The operator of a laser cutter types standing. This part holds the keyboard in front of the machine, on a steel bracket already fixed there. Datum: the bracket's top left corner on its front face; x right, z up, 1,005 mm above the floor.

- Bracket: 298 mm wide, 3 mm thick, upright, with its upper screws 66 mm below its top. This part is joined to it permanently, within its top 25 mm.
- Keyboard: 316 x 164 mm, 19 mm high, 0.4 kg, lying loose. It should slope down toward the operator by 5 to 15° and must not slide off.
- Its lead, 5 mm thick with a USB plug of up to 16 x 8 mm, leaves at the back and drops to a slot in the bracket at x = 118, z = -125.
- A door swings past 7 mm to the left of the bracket.
- A mouse is used on a shelf about 170 mm below the bracket's top.
- Hands lean on the front edge with 100 N.
- 100 a year.

One sheet with two bends can be shelf, rim and mounting flange together. It is 3 mm S235, laser cut, folded, then welded to the bracket and powder coated.

The tray is 325 mm wide, 9 mm more than the keyboard. Its left edge lines up with the bracket's, so it stays clear of the door, and the surplus hangs over on the right. It is 207 mm deep, which leaves about 37 mm behind the keyboard for its lead. It slopes 9° toward the operator, and a 15 mm lip at the front stops the keyboard sliding. The lip's corners are rounded to 6 mm, since wrists pass there.

The rear flange stands 22 mm up the bracket and ends level with its top, so there is an edge to weld above and below. With 100 N on the front edge the bend sees 20,700 N mm over 325 mm of width, 42 MPa, and the edge sinks 1.9 mm. The bracket bends too, over the 44 mm between its upper screws and the tray, which adds at least 1.3 mm.

A 20 mm hole near the back, in line with the bracket's slot, lets the lead down. The plug is up to 17.9 mm across its corners, too big for a 16 mm hole. The hole lies 18 to 38 mm from the bracket, and the keyboard against the lip reaches to 40 mm, so all of it stays open. That is what sets the tray's depth: at 187 mm the keyboard would reach to 20 mm and leave only 2 mm of the hole open.

The part in build123d (millimetres):

```python
"""Keyboard tray.

The origin is the middle of the rear lower corner, on the bracket's front face: 162.5 right of the bracket's top left corner and 22 below it.
x points right, y back into the machine, z up.
"""

import math
from build123d import *

X, Y, Z = Vector(1, 0, 0), Vector(0, 1, 0), Vector(0, 0, 1)
CUT = Mode.SUBTRACT
LOW = (Align.CENTER, Align.CENTER, Align.MIN)
RIB = 3
DESK_X = 486
DESK_LEFT = 368
DESK_TOP = 1005
TRAY_W, TRAY_D, TRAY_Z, TRAY_SLOPE, TRAY_LIP = 325, 207, 983, 9, 15


def at(point, normal=Z, x_dir=None):
    """A place whose z axis is the normal."""
    if x_dir is None:
        x_dir = Y if abs(normal.X) > 0.9 else X
    return Plane(point, x_dir - normal * x_dir.dot(normal), normal).location


def peg(points, way, d, length, mode=Mode.ADD):
    with Locations(*[at(p, way) for p in points]):
        Cylinder(d / 2, length, align=LOW, mode=mode)


def drill(points, way, d, depth):
    peg(points, way, d, depth, CUT)


def fold_section(plane, path, t, radius):
    """Sheet that lies to the left of the path, bent at each corner with that inside radius."""
    path = [Vector(*p) for p in path]
    normals = [Z.cross((b - a).normalized()) for a, b in zip(path, path[1:])]
    pairs = list(zip([normals[0], *normals], [*normals, normals[-1]]))
    other = [p + (a + b) * (t / (1 + a.dot(b))) for p, (a, b) in zip(path, pairs)]
    with BuildSketch(plane) as sketch:
        Polygon(*path, *other[::-1], align=None)
        for p, q, (a, b) in list(zip(path, other, pairs))[1:-1]:
            inner, outer = (q, p) if a.cross(b).Z > 0 else (p, q)
            fillet(sketch.vertices().sort_by_distance(inner)[0], radius)
            fillet(sketch.vertices().sort_by_distance(outer)[0], radius + t)
    return sketch.sketch


def folded(plane, path, t, length, radius=None):
    """Bent sheet, centred on the plane."""
    extrude(fold_section(plane.offset(-length / 2), path, t, radius or t), length, dir=plane.z_dir)


c, s = math.cos(math.radians(TRAY_SLOPE)), math.sin(math.radians(TRAY_SLOPE))
with BuildPart() as part:
    folded(Plane.YZ, [(-TRAY_D * c - TRAY_LIP * s, TRAY_LIP * c - TRAY_D * s), (-TRAY_D * c, -TRAY_D * s), (0, 0), (0, DESK_TOP - TRAY_Z)], RIB, TRAY_W)
    fillet(part.edges().filter_by(Axis((0, 0, 0), (0, c, s))).sort_by(SortBy.LENGTH)[:2], 6)  # corners of the lip
    drill([(DESK_X - DESK_LEFT - TRAY_W / 2, -28 * c, -28 * s)], Vector(0, -s, c), 20, RIB)  # lets the lead and its plug down, behind the keyboard

result = part.part
```
